- Stops a toothed belt from jumping teeth on the large pulley of a robot arm's shoulder, should the belt go slack.
- Datum: the pulley's axis, and the outer face of the plate beside it.
- Belt: HTD 5M, 25 wide, with teeth about 2.1 deep. It lies from 5.5 to 30.5 off the plate, and its back runs at a radius of 45.7.
- Pulley flanges: radius 46.5, from 3 to 33 off the plate.
- Plate: 10 thick, with an M5 thread at a radius of 53, at the middle of the belt's wrap.
- Load: none while the belt is tight.
- Spray and chlorine mist.
- 5 a year.

A belt jumps when its teeth can lift clear of the pulley, so something must stand closer to its back than one tooth's depth. A plain sleeve on a long M5 screw is enough.

Its diameter has a narrow window. With the centre at 53 mm, a 10 mm sleeve leaves 53 − 5 − 45.7 = 2.3 mm, more than a tooth. At 13 mm it touches the flanges. I take 12 mm, which leaves 1.3 mm to the belt and 0.5 mm to the flanges, so it never rubs on a tight belt.

The sleeve is 48 mm long and passes the full width of the belt. An M5 × 55 screw then has 7 mm of thread in the plate. The bore is 5.5 mm.

It is made from 12 mm bar in 6061-T6: sawn, faced, chamfered and drilled from both ends.

The model, in CadQuery:

```python
"""Belt keeper. z is the sleeve's own axis, 53 from the pulley's; z = 0 is the end that stands on the plate."""

import cadquery as cq

CLEAR = {2.5: 2.9, 3: 3.4, 4: 4.5, 5: 5.5, 6: 6.6}  # ISO 273 clearance holes
KEEPER_D = 12
KEEPER_L = 48


def sleeve(d, bore, length):
    return (
        cq.Workplane("XY")
        .circle(d / 2)
        .extrude(length)
        .faces("<Z or >Z")
        .edges()
        .chamfer(0.3)
        .cut(cq.Workplane("XY").circle(bore / 2).extrude(length))
    )


def make_belt_keeper():
    return sleeve(KEEPER_D, CLEAR[5], KEEPER_L)


result = make_belt_keeper()
```
